The main switch of a delivery robot sits at the bottom of a round well in its right side, out of reach of passing sleeves. The thin cover that forms the well must not carry the switch; this part does.

Dimensions in mm: x from the axle, y outward from the middle, z from the floor.

- Switch: axis at x 122, z 237, pointing outward; its flange seats at y 196. It needs a 16.2 hole and reaches 24 inward. Its nut is 20 across.
- Well: bore radius 17, wall 1.6, open at its inner end at y 196.6. The part should close it.
- Base: steel plate, top at z 209, with M4 threads at (111,179) and (133,179).
- A steel channel straddles this place: walls at x 48 and x 147, roof at z 267.
- A palm may press with 200 N.
- One a robot, 800 a year.

A palm on the switch bends the part about its foot: 200 N x 26.5 mm = 5.3 N m. A 38 mm wide strip of 3 mm steel has its weakest section through the two foot holes, 29 mm net. There the stress is 5,300 / 43.5 = 122 MPa, against a yield strength of 355.

So it is a simple angle in S355, laser-cut, bent once and zinc-plated. The foot points inward, under the switch body, and takes two M4 screws through 4.5 mm holes.

The upright's outer face stands at y 196. That seats the switch and leaves 0.6 mm to the well's end, so the cover is never pushed by the bracket. Being 38 mm wide and reaching z 256, the upright covers the well's 34 mm bore and becomes its floor. Its top stays 11 mm below the channel's roof.

The part in CadQuery (millimetres):

```python
"""Switch bracket. It is the floor of the corner cover's well."""

import cadquery as cq

CLEAR = {3: 3.4, 4: 4.5, 5: 5.5, 6: 6.6, 2.2: 2.6, 2.9: 3.3, 3.5: 3.9}  # clearance hole by screw
PANEL_HOLE = 16.2
SWITCH, WELL_R = (122, 196, 237), 17  # main switch, sunk in the right side
PLATE = 3
MID_T = 5
MID_Z = 204
MID_TOP = MID_Z + MID_T
SWITCH_FEET = [(SWITCH[0] + dx, SWITCH[1] - 17) for dx in (-11, 11)]

x, y, z = SWITCH
top = z + WELL_R + 2

# The section of a bent sheet; the inside radius is one thickness.
bracket = (
    cq.Workplane("YZ", origin=(x, 0, 0))
    .moveTo(y - 26, MID_TOP)
    .lineTo(y - 2 * PLATE, MID_TOP)
    .tangentArcPoint((y, MID_TOP + 2 * PLATE), relative=False)
    .lineTo(y, top)
    .lineTo(y - PLATE, top)
    .lineTo(y - PLATE, MID_TOP + 2 * PLATE)
    .tangentArcPoint((y - 2 * PLATE, MID_TOP + PLATE), relative=False)
    .lineTo(y - 26, MID_TOP + PLATE)
    .close()
    .extrude(WELL_R + 2, both=True)
)

feet_holes = (
    cq.Workplane("XY", origin=(0, 0, MID_TOP))
    .pushPoints(SWITCH_FEET)
    .circle(CLEAR[4] / 2)
    .extrude(PLATE)
)
switch_hole = cq.Workplane("XZ", origin=SWITCH).circle(PANEL_HOLE / 2).extrude(PLATE)

result = bracket.cut(feet_holes).cut(switch_hole)
```
